A short strut pushes each jaw of a gripper shut from a central yoke. The three in one gripper work side by side and decide where the jaws lock.
- Two hardened 4 mm pins, fixed in the neighbours, 12.35 mm between centres.
- At each end a fork 8.1 mm wide, with its floor 3.8 mm from the pin's centre.
- Swing on the pins: about 58°, up to ten cycles a minute, greased once.
- Load: 4.6 kN in compression, at very low speed.
- A length error of 0.1 mm moves the locking point by 0.8° of jaw.
- Clean, dry hall, -20 to 60 °C.
- Quantity: 900 a year.

Phosphor bronze runs directly on hardened pins, so the link needs no bushes, for which the forks leave little room. The ends have a radius of 3.5 mm, 0.3 mm clear of the fork floors, and leave 1.5 mm of wall round each hole.

The width is 7.9 mm, 0.1 mm a side inside the forks. After the 0.3 mm chamfers the hole bears over 7.3 mm: 4,600 / (4 × 7.3) = 158 MPa. That is high for bronze in motion, but it comes only as the joint creeps through its locking point.

Length matters most. Each link is milled from bar, and both 4.03 mm holes are reamed in the set-up that cuts the outline, so the three match. The 0.03 mm of play on the pins leaves room for grease.

The part in FreeCAD (millimetres):

```python
"""Link."""

import FreeCAD as App
import Part
from FreeCAD import Vector

EDGE = 0.3
LINK_L, LINK_R, LINK_W, LINK_BORE_D = 12.35, 3.5, 7.9, 4.03


def link_outline():
    a, b = Vector(0, -LINK_R, 0), Vector(LINK_L, -LINK_R, 0)
    c, d = Vector(LINK_L, LINK_R, 0), Vector(0, LINK_R, 0)
    outline = Part.Wire([
        Part.LineSegment(a, b).toShape(),
        Part.Arc(b, Vector(LINK_L + LINK_R, 0, 0), c).toShape(),
        Part.LineSegment(c, d).toShape(),
        Part.Arc(d, Vector(-LINK_R, 0, 0), a).toShape(),
    ])
    return Part.Face(outline)


link = link_outline().translated(Vector(0, 0, -LINK_W / 2)).extrude(Vector(0, 0, LINK_W))
for x in (0, LINK_L):
    link = link.cut(Part.makeCylinder(LINK_BORE_D / 2, LINK_W + 2, Vector(x, 0, -LINK_W / 2 - 1)))
rims = [e for e in link.Edges if abs(abs(e.CenterOfMass.z) - LINK_W / 2) < 1e-4]
link = link.makeChamfer(EDGE, rims)

result = link
Part.show(result)
```
